The lower end of an upright ball-screw slide needs a support for the screw's tail bearing and for the two bumpers that stop the table. Heights are from the base's lower end; y is from its middle, z from its back.

- Bearing 608 (22 × 7) on the axis at z = 36, its upper face 20 mm up. It takes radial load only, and the screw must be free to lengthen. Screw end and clip reach 9.2 mm below that face; the clip is 12 mm across.
- Base: a channel 48 wide with its floor at z = 14, flat seats beside it at z = 18, and M4 threads 10 mm up at y = ±28.5. The rails end 30 mm up.
- Bumpers with M4 studs, 6 long, at y = ±13, z = 23, standing on a plane 20 mm up. A runaway drive pushes them down with 2,200 N.
- A tool plate passes at z = 58.
- Make 300 a year.

The bearing must line up with a screw that is held at its other end, so the base itself places the block. A tongue 47.9 mm wide drops into the 48 mm channel and centres it within 0.05 mm. Two feet rest on the seats and set the height, while the tongue stays 0.5 mm off the channel's floor. Tongue, feet and bearing pocket are milled in one holding, from 6061-T6.

The pocket is 22 mm across and 8 deep, which leaves 1 mm under the ring; a 17 mm recess under it, 10 mm down from the upper face, clears the clip and leaves 0.8 mm below the screw's end. The screw can thus lengthen by 0.8 mm, and the 213 mm of it between its bearings grow by only 0.12 mm when they warm by 50 °C. The block is 20 mm long, which leaves 10 mm of solid metal below.

The feet are 10 mm thick, and each takes one M4 with a sunk head. If the drive runs onto the bumpers and the joint slips, each screw carries 1,100 N in shear, or 125 N/mm². Above the feet the body narrows to 38 mm, and it ends at z = 56, 2 mm behind the tool plate.

CAD program (OpenSCAD, mm):

```openscad
// Z tail block. x runs down the slide: the block's upper face is at x = 240, and the base's lower end at x = 260.

$fn = 96;
eps = 0.01;

PITCH = [[3, 0.5], [4, 0.7]];
CLEARANCE = [[4, 4.5]];
COUNTERBORE = [[4, 8]];
DRILL_POINT = 140;
LEAD_IN = 0.5;
TAIL_D = 22;
TAIL_WIDTH = 7;
TAIL_POCKET = [[TAIL_D, TAIL_WIDTH + 1], [17, TAIL_WIDTH + 3]];  // the outer ring floats
BUMPER_STUD = 6;
PLATE_SINK = 4.5;
Z_LENGTH = 260;
Z_AXIS = 36;
Z_SEAT = 18;
Z_TAIL = 240;
Z_FRONT = 56;
Z_CHANNEL_HALF = 24;
Z_CHANNEL = 14;
Z_BLOCK_HALF = 19;
Z_CORNER = 3;
Z_FOOT_HALF = 34;
Z_FOOT_TOP = 28;
Z_FOOT_BOLT = 28.5;
Z_BUMPER = 13;
Z_SPARE_HOLE = 13;
Z_TAIL_HOLE = 15;

tongue = Z_CHANNEL_HALF - 0.05;
half_section = [
    [tongue, Z_CHANNEL + 0.5], [tongue, Z_SEAT],
    [Z_FOOT_HALF, Z_SEAT], [Z_FOOT_HALF, Z_FOOT_TOP],
    [Z_BLOCK_HALF, Z_FOOT_TOP],
    [Z_BLOCK_HALF, Z_FRONT - Z_CORNER], [Z_BLOCK_HALF - Z_CORNER, Z_FRONT]
];

function mirrored(half) =
    concat(half, [for (i = [len(half) - 1 : -1 : 0]) [-half[i][0], half[i][1]]]);

// A symmetric section, drawn along the travel.
module prism(half, start, end) {
    translate([start, 0, 0])
        rotate([90, 0, 90])
            linear_extrude(end - start)
                polygon(mirrored(half));
}

// A round hole down from the origin, through [diameter, depth].
module hole(profile) {
    last = profile[len(profile) - 1];
    rotate_extrude()
        polygon([
            [0, eps],
            [profile[0][0] / 2, eps],
            for (p = profile) [p[0] / 2, -p[1]],
            if (last[0] > 0) [0, -last[1]]
        ]);
}

function drill_point(d, depth) =
    [[d, depth], [0, depth + d / 2 / tan(DRILL_POINT / 2)]];

// A blind thread, drilled three pitches deeper.
module tapped(size, depth) {
    pitch = lookup(size, PITCH);
    core = size - pitch;
    hole(concat([[size, 0], [size, depth], [core, depth]],
                drill_point(core, depth + 3 * pitch)));
}

module counterbored(size, sink, depth) {
    d = lookup(size, COUNTERBORE);
    clearance = lookup(size, CLEARANCE);
    hole([[d, 0], [d, sink], [clearance, sink], [clearance, depth + eps]]);
}

// A stepped bore, [diameter, depth] for each step, with a lead-in.
module bored(steps) {
    hole([
        [steps[0][0] + 2 * LEAD_IN, 0],
        for (i = [0 : len(steps) - 1])
            each [[steps[i][0], i == 0 ? LEAD_IN : steps[i - 1][1]], steps[i]]
    ]);
}

// Places a hole in the upper face, running down the slide.
module on_tail(y, z) {
    translate([Z_TAIL, y, z]) rotate([0, -90, 0]) children();
}

difference() {
    prism(half_section, Z_TAIL, Z_LENGTH);

    on_tail(0, Z_AXIS) bored(TAIL_POCKET);

    for (side = [1, -1]) {
        translate([(Z_TAIL + Z_LENGTH) / 2, side * Z_FOOT_BOLT, Z_FOOT_TOP])
            counterbored(4, PLATE_SINK, Z_FOOT_TOP - Z_SEAT);
        on_tail(side * Z_BUMPER, Z_AXIS - Z_BUMPER) tapped(4, BUMPER_STUD + 1.2);
        on_tail(side * Z_TAIL_HOLE, Z_AXIS) tapped(3, 5);
        translate([Z_LENGTH - 7, side * Z_SPARE_HOLE, Z_FRONT]) tapped(3, 5);
    }
}
```
